Behind the knees of a seated operator, this panel closes off a machine's electrical cabinet. x is from the centre plane, y backward from the deck's front edge, z up from the floor.

- Two legs have rear faces at y = 45, from x = ±485 to ±520, with nut slots at x = ±507.5.
- Two cross bars have front faces at y = 185, at z = 110 to 155 and 715 to 760. The upper one has a nut slot at z = 737.5.
- Behind each side of the recess, a closer sheet at z = 149 to 150.5 shuts the way up from the foot space into the cabinet. It fills x = ±488 to ±520 and y = 48 to 184.
- The recess keeps the full 970 mm between the legs.
- A console floor is screwed to the front with M4 at x = -330, 0 and 330, z = 639, after the rear is out of reach.
- Lead bundles up to 23 mm across pass at x = ±200, z = 690. An earth wire joins at x = 0, z = 690.
- It takes knocks from knees and shoes. 120 a year.

One folded sheet does the work of a back and two sides, with no seams toward the cabinet. I use 1.5 mm 5052, which bends at a 1.5 mm inner radius without cracking, laser-cut and powder coated.

The back lies against both cross bars, so they take a knee's push. It runs from z = 148 to 752 and laps the lower bar by 7 mm. The sides start at x = ±485 and go straight forward, which keeps the 970 mm. Wings then turn outward behind the legs and end at ±517, 3 mm short of the corner.

M5 screws pass 6.6 mm holes at z = 200 and 600 in the wings and at x = ±300 along the top, so the sheet can shift to suit the frame. Holes of 5.4 mm take clinch nuts for the console floor, because nobody can hold a nut behind it later. Two 30 mm holes take grommets, and a 4 mm hole takes the earth stud. Round the stud, a spot 12 mm across on the rear face is masked before coating, because the earth wire's lug needs bare metal.

CAD program (CadQuery, mm):

```python
"""Knee panel."""

import cadquery as cq

CLEAR = {3: 3.4, 4: 4.5, 5: 5.5, 6: 6.6, 8: 9.0}
CLINCH_HOLE = 5.4
STUD_HOLE = 4
PANEL = 1.5
WIDTH = 1130
POST = 80
RAIL = 45
DECK_TOP = 770
DECK_THICK = 10
KNEE_Y, KNEE_BOTTOM, KNEE_TOP = 185, 148, 752
SIDE = WIDTH / 2
OPENING = SIDE - POST
MID = RAIL / 2
DECK_UNDER = DECK_TOP - DECK_THICK
POST_SLOT_X = OPENING + MID
HIGH_Z = DECK_UNDER - MID
CONSOLE_Z = 652
FLOOR_SCREWS_X = (-330, 0, 330)
FLOOR_SCREW_Z = -13
KNEE_EARTH = (0, 690)
KNEE_SCREWS_X, KNEE_WING_Z, KNEE_GROMMET = (-300, 300), (200, 600), (200, 690)


def upright_edges(body, corners):
    """The upright edges at these corners and at their mirror images."""
    middle = (KNEE_BOTTOM + KNEE_TOP) / 2
    edges = [
        body.edges(cq.selectors.NearestToPointSelector((k * x, y, middle))).val()
        for x, y in corners
        for k in (-1, 1)
    ]
    return body.newObject(edges)


half = [
    (OPENING, KNEE_Y - PANEL),
    (OPENING, RAIL),
    (SIDE - RAIL - 3, RAIL),
    (SIDE - RAIL - 3, RAIL + PANEL),
    (OPENING + PANEL, RAIL + PANEL),
    (OPENING + PANEL, KNEE_Y),
]
piece = (
    cq.Workplane("XY", origin=(0, 0, KNEE_BOTTOM))
    .polyline(half + [(-x, y) for x, y in half[::-1]])
    .close()
    .extrude(KNEE_TOP - KNEE_BOTTOM)
)

# bends: outside, then inside
piece = upright_edges(piece, [half[1], half[5]]).fillet(2 * PANEL)
piece = upright_edges(piece, [half[0], half[4]]).fillet(PANEL)

# holes in the front
front = cq.Workplane("XZ", origin=(0, KNEE_Y, 0))
piece = (
    piece.copyWorkplane(front)
    .pushPoints([(x, HIGH_Z) for x in KNEE_SCREWS_X])
    .circle(CLEAR[6] / 2)
    .cutBlind(PANEL)
    .copyWorkplane(front)
    .pushPoints([(x, CONSOLE_Z + FLOOR_SCREW_Z) for x in FLOOR_SCREWS_X])
    .circle(CLINCH_HOLE / 2)
    .cutBlind(PANEL)
    .copyWorkplane(front)
    .pushPoints([KNEE_EARTH])
    .circle(STUD_HOLE / 2)
    .cutBlind(PANEL)
    .copyWorkplane(front)
    .pushPoints([(k * KNEE_GROMMET[0], KNEE_GROMMET[1]) for k in (-1, 1)])  # console leads
    .circle(30 / 2)
    .cutBlind(PANEL)
)

# holes in the wings
piece = (
    piece.copyWorkplane(cq.Workplane("XZ", origin=(0, RAIL + PANEL, 0)))
    .pushPoints([(k * POST_SLOT_X, z) for k in (-1, 1) for z in KNEE_WING_Z])
    .circle(CLEAR[6] / 2)
    .cutBlind(PANEL)
)

result = piece
```
